A cross-roller bearing of 80 x 96 x 8 mm carries the output of a robot joint, and its inner ring must be held on an 80 mm hub against up to 160 Nm of tilting. This part does that from the rear; the bearing's rear face is the datum. The hub has a 64 mm bore and stops 0.15 mm short of the datum. Eight M4 holes on a 75 mm circle enter it from the front and end 7.8 mm from its rear face. A gear cup, 62 mm across, passes through the middle. Fixed screw heads begin 3.5 mm behind the datum, and a fixed bore of 85 mm surrounds the space. A hundred are needed each year.

Because the hub stops short of the bearing, a plain flat ring closes on the bearing first, and its screws clamp the inner ring. It is turned from 7075-T6: 64 mm bore, 84 mm outside, 3 mm thick. That covers 2 mm of the inner ring's face, clears the gear cup by 1 mm all round, and keeps 0.5 mm from both the fixed bore and the screw heads behind.

So little room rules out raised heads, and the twelve M3 screws are countersunk. On a 74 mm circle the tilt takes at most 4 x 160 / (12 x 0.074) = 720 N of clamping force at each. They are tightened to about 3 kN, but the thin ring then tips until the edge of its bore rests on the hub, 4.7 mm inside the screws, while the bearing carries it 3.5 mm outside them. So 3 x 4.7 / 8.2 = 1.7 kN a screw presses on the bearing, which is still enough. Their holes reach as deep as the M4 holes from the front. The circle is therefore turned so that the nearest holes are 7.5° apart.

CAD program (CadQuery, mm):

```python
"""Joint clamp ring. Its front is up, and z = 0 is the joint's seam, 15.5 mm in front of the bearing's rear face."""

import math
import cadquery as cq

CLEAR = {1.6: 1.8, 2: 2.2, 2.5: 2.7, 3: 3.2, 4: 4.3, 5: 5.5, 6: 6.6, 8: 9, 10: 11}
SUNK_HEAD = 2.24  # ISO 10642, in diameters

bearing = (80, 96, 8)  # cross-roller: bore, outside, width
lip = 7.5
hub_bore = 64
clamp_thick = 3
clamp_screws = (3, 74, 12)  # thread, circle, count
rim_screws = (4, 75, 8)

bearing_z = -lip - bearing[2]
rear_z = bearing_z - clamp_thick

ring = (
    cq.Workplane("XY", origin=(0, 0, rear_z))
    .circle((bearing[0] + 4) / 2)
    .circle(hub_bore / 2)
    .extrude(clamp_thick)
    .edges("%CIRCLE")
    .chamfer(0.3)
)

# They lie between the M4 holes, which enter the same hub from its front.
thread, circle, count = clamp_screws
start = 180 / math.lcm(count, rim_screws[2])
rear = cq.Workplane(cq.Plane(origin=(0, 0, rear_z), xDir=(1, 0, 0), normal=(0, 0, -1)))

result = (
    ring.copyWorkplane(rear)
    .polarArray(circle / 2, -start, 360, count)  # seen from the rear, angles run the other way
    .cskHole(CLEAR[thread], SUNK_HEAD * thread, 90)
)
```
